A spring balancer hangs overhead and carries a tool on a rope. Its steel spindle is held at the front in a die-cast aluminium cover. We need the bearing between the two.
- Cover: a 22 mm H7 hole, 4.5 mm long, with a flat seat 25.5 mm across round its rear end. A dial runs directly in front of the hole, so nothing may stand out there. Above the hole, the boss for the dial's screw reaches 1.5 mm behind the seat; it begins 12.75 mm from the spindle's axis.
- Spindle journal: 17.95 mm.
- A steel hub, 30 mm across, sits on the spindle with its end face 1.8 mm behind the seat. It must not rub on the aluminium; end play about 0.3 mm.
- Motion: 2.4 slow turns when the fitter changes the setting, otherwise none. The hub is then pushed forward with up to 0.2 kN.
- Worst radial load: one blow of about 6 kN if the balancing spring breaks (estimate).
- Greased, indoors, damp air. 4,000 a year.

The bearing turns rarely but must survive one heavy blow, so a plain bush is enough. I turn it from phosphor bronze, which runs on steel with grease and does not rust.

- **Flange:** 25 mm across and 1.5 mm thick. It takes the hub's forward push and keeps the hub off the seat. The boss for the dial's screw ends level with the flange, so a hub that is 30 mm across right to its end would rub on it when pushed forward. I have therefore asked the hub's designer to turn its front end down to 25 mm across, like the flange, over a length of 1 mm; the hub then clears the boss by 1 mm. From the 1.8 mm available it leaves 0.3 mm of end play. It also sets the depth when the bush is pressed in.
- **Press fit:** the body is 22.05 mm for the 22 mm hole. Pressing closes the bore a little, so I bore it to 18.03 mm for the 17.95 mm journal.
- **Length:** the body is 4.3 mm long and ends 0.2 mm inside the hole, clear of the dial. With the flange the bush is 5.8 mm long. The blow gives about 6,000 N / (18 x 5.8 mm) = 57 N/mm², which the bronze bears.
- **Edges:** both ends are chamfered 0.4 mm, and the front one leads the bush into its hole.

CAD program (OpenSCAD, mm):

```openscad
// Cover bush. z points to the front; the cover's seat lies at z = 5.5 and the front end of its hole at z = 10.

$fn = 96;

RECESS_FLOOR = 10;
BUSH_D = 22;
BUSH_SEAT = 5.5;
BUSH_FLANGE_D = 25;
BUSH_FLANGE_T = 1.5;
JOURNAL_D = 18;
eps = 0.01;

COVER_BUSH = [
    [BUSH_FLANGE_D, BUSH_SEAT - BUSH_FLANGE_T, BUSH_SEAT],
    [BUSH_D + 0.05, BUSH_SEAT, RECESS_FLOOR - 0.2]
];  // pressed in up to its flange
BUSH_BORE = JOURNAL_D + 0.03;  // the press closes it to size

// The profile of a shaft of steps [diameter, from, to], with both ends chamfered.
module stepped(steps, edge = 0.4) {
    corners = [for (s = steps) for (z = [s[1], s[2]]) [s[0] / 2, z]];
    last = len(corners) - 1;
    r0 = corners[0][0];
    z0 = corners[0][1];
    r1 = corners[last][0];
    z1 = corners[last][1];
    polygon(concat(
        [[0, z0], [r0 - edge, z0], [r0, z0 + edge]],
        [for (i = [1 : last - 1]) corners[i]],
        [[r1, z1 - edge], [r1 - edge, z1], [0, z1]]
    ));
}

module bush() {
    difference() {
        rotate_extrude() stepped(COVER_BUSH);
        translate([0, 0, BUSH_SEAT - BUSH_FLANGE_T - eps])
            cylinder(d = BUSH_BORE, h = RECESS_FLOOR - BUSH_SEAT + BUSH_FLANGE_T);
    }
}

bush();
```
